Needed: the fixed contact of a clip-in battery for a prosthetic arm, two per battery, 600 a year.

- It passes through the battery case's nylon floor, which is 3 mm thick there. The case is bored to suit.
- Outside, it must lie flush with the case's underside, since the battery rests on that face.
- A sprung pin, 1.8 mm across with a round end, presses on it with 1.5 N. The battery has 0.3 mm of play each way in its dock and swings in, so the pin doesn't always land in the middle.
- The two contacts stand 10 mm apart and must not come near each other.
- Inside, a lead 1.3 mm across is soldered on.
- Current: up to 1.9 A at 7.4 V.
- Sweat and skin grease reach the outside, and the battery is changed daily.

With only 1.5 N on the contact, a film of oxide or grease would matter. Gold doesn't oxidise, so the face is gilded. It doesn't keep grease off: that is wiped away with a dry cloth when the battery is changed. Under the gold goes 2 µm of nickel, or copper would creep through and tarnish the face. The stud itself is phosphor bronze, which can be turned, takes solder and resists sweat.

The shape is a plain rivet form, turned from bar, with the contact face finished in a second chucking. The head is 5 mm across: the whole 1.8 mm pin stays on it up to 1.6 mm off centre, well beyond the dock's play. At 10 mm pitch that leaves 5 mm between the two heads. The head is 0.8 mm thick and sinks into the case, flush with the underside.

The shank is 2.5 mm and the stud 4 mm long overall, so 1 mm stands out of the 3 mm floor for the solder joint. A short taper to 1.9 mm helps it into its hole, where it is glued. The lead is soldered on before that, since the heat would run down the shank and melt the nylon, at about 180 °C. The joint is kept within the shank's 2.5 mm, so that it follows the lead through the hole. The pin presses the head into its recess, so the glue carries little.

CAD program (CadQuery, mm):

```python
"""Contact stud."""

import cadquery as cq

STUD_D = 2.5
STUD_HEAD = (5, 0.8)


def turned(profile):
    """Revolves (diameter, z) points about Z."""
    return (
        cq.Workplane("XZ")
        .polyline([(d / 2, z) for d, z in profile])
        .close()
        .revolve(360, (0, 0, 0), (0, 1, 0))
    )


STUD_PROFILE = [(0, 0), (STUD_HEAD[0], 0), (STUD_HEAD[0], STUD_HEAD[1]), (STUD_D, STUD_HEAD[1]), (STUD_D, 3.6), (1.9, 4), (0, 4)]

stud = turned(STUD_PROFILE)

result = stud
```
